Three cranks in a robot gripper swing through 83° between two acrylic plates. Each needs a pivot that an M3 bolt can hold without jamming the crank. Heights are from the lower plate's top face.

- Lower plate: −3 to 0 mm. Upper plate: from 5.0 to 8.0 mm. Spacers elsewhere keep them apart.
- On the lower plate lies a washer 0.5 mm thick, 7 mm across, with a 4.1 mm bore. The 3 mm crank runs on it and should have 0.1 mm of end play.
- All three plates have reamed 4.00 mm holes and may be 0.15 mm thicker or thinner.
- Bolt head and lock nut bear on the outer faces of the two plates.
- Radial load on the crank: up to 34 N, at stall with anything up to 45 mm wide in the jaws.
- 450 pieces a year; dry rooms, no oil.

An M3 thread would chew a hole in acrylic, so a smooth brass sleeve carries the crank. The bolt only holds the stack, and its lock nut is set so that the crank stays free. Brass runs dry on acrylic at this speed, and the sleeve is turned complete from bar.

Its outside is 3.97 mm, 0.03 mm under the holes. Over the crank's 3 mm, 34 N presses with 34 / (3 × 3.97) = 2.9 MPa. A 3.1 mm bore clears the bolt and leaves a wall of 0.43 mm.

A 7 mm collar lies above the crank, and is sized for the thickest sheet, 3.15 mm: 5.0 − 0.5 − 3.15 − 0.1 = 1.25 mm. Above it a 2.6 mm spigot stands in the upper plate; below it a 6.2 mm journal goes through crank and washer into the lower one. With the collar up against the upper plate, the ends stop 0.4 mm inside that plate and 0.55 mm inside the lower one. The sleeve is 2.6 + 1.25 + 6.2 = 10.05 mm long and the thinnest stack 2.85 + 5.0 + 2.85 = 10.7 mm, so head and nut can't clamp the sleeve, even with thin sheet. Small tapers lead it in. No one collar gives 0.1 mm of end play with every sheet. One of 1.4 mm would suit a 3 mm crank, but a 3.15 mm crank would lack 0.05 mm of room between washer and collar, and bind. With 1.25 mm the thickest crank has its 0.1 mm, a 3 mm crank has 0.25 mm, which is 0.15 mm more than asked, and a 2.85 mm crank has 0.4 mm. The thinner ones only slide further along the sleeve; its fit in their holes limits their tilt.

CAD program (build123d, mm):

```python
"""Crank sleeve, drawn upside down: z = 0 is the spigot's end, the upper one when fitted.
Its spigot stands in the cover (the upper plate), and its journal goes through the crank into the deck (the lower plate)."""

from build123d import *

T = 3  # cast acrylic sheet
SHEET_BAND = 0.15  # a sheet may be this much thicker or thinner than T
WASHER_D, WASHER_T = 7, 0.5
BUSH_BORE = 3.1
DECK_Z = 17
END_PLAY = 0.1  # of the thickest crank or link
GEAR_Z = DECK_Z + T + WASHER_T + END_PLAY / 2
SPACER_L = 5
COVER_Z = DECK_Z + T + SPACER_L
FINGER_Z = (GEAR_Z - END_PLAY / 2 - T, GEAR_Z + T + END_PLAY / 2)  # the second value lies END_PLAY above a 3 mm crank
PIVOT_HOLE, SLEEVE_PLAY = 4, 0.03
SLEEVE_D, SLEEVE_LEAD = PIVOT_HOLE - SLEEVE_PLAY, (0.4, 0.2)  # its lead-in, along and across
SLEEVE_SHORT = 0.4  # with its collar against the cover, it ends so far inside the cover, and SHEET_BAND further inside the deck
COLLAR_T = COVER_Z - FINGER_Z[1] - SHEET_BAND  # of a crank's sleeve, between the thickest crank and the cover
JOURNAL_L, SPIGOT_L = FINGER_Z[1] - DECK_Z - SLEEVE_SHORT, T - SLEEVE_SHORT  # under and above that collar


def sleeve_section(length, collar_z=None):
    """A pivot sleeve's wall from z = 0 up, led in at both ends."""
    bore, skin, (along, across) = BUSH_BORE / 2, SLEEVE_D / 2, SLEEVE_LEAD
    with BuildSketch(Plane.XZ) as section:
        Polygon((bore, 0), (skin - across, 0), (skin, along), (skin, length - along), (skin - across, length), (bore, length), align=None)
        if collar_z:
            with Locations((bore, collar_z)):
                Rectangle(WASHER_D / 2 - bore, COLLAR_T, align=(Align.MIN, Align.MIN))
    return section.sketch


section = sleeve_section(SPIGOT_L + COLLAR_T + JOURNAL_L, SPIGOT_L)
with BuildPart() as sleeve:
    revolve(section, Axis.Z)

result = sleeve.part
```
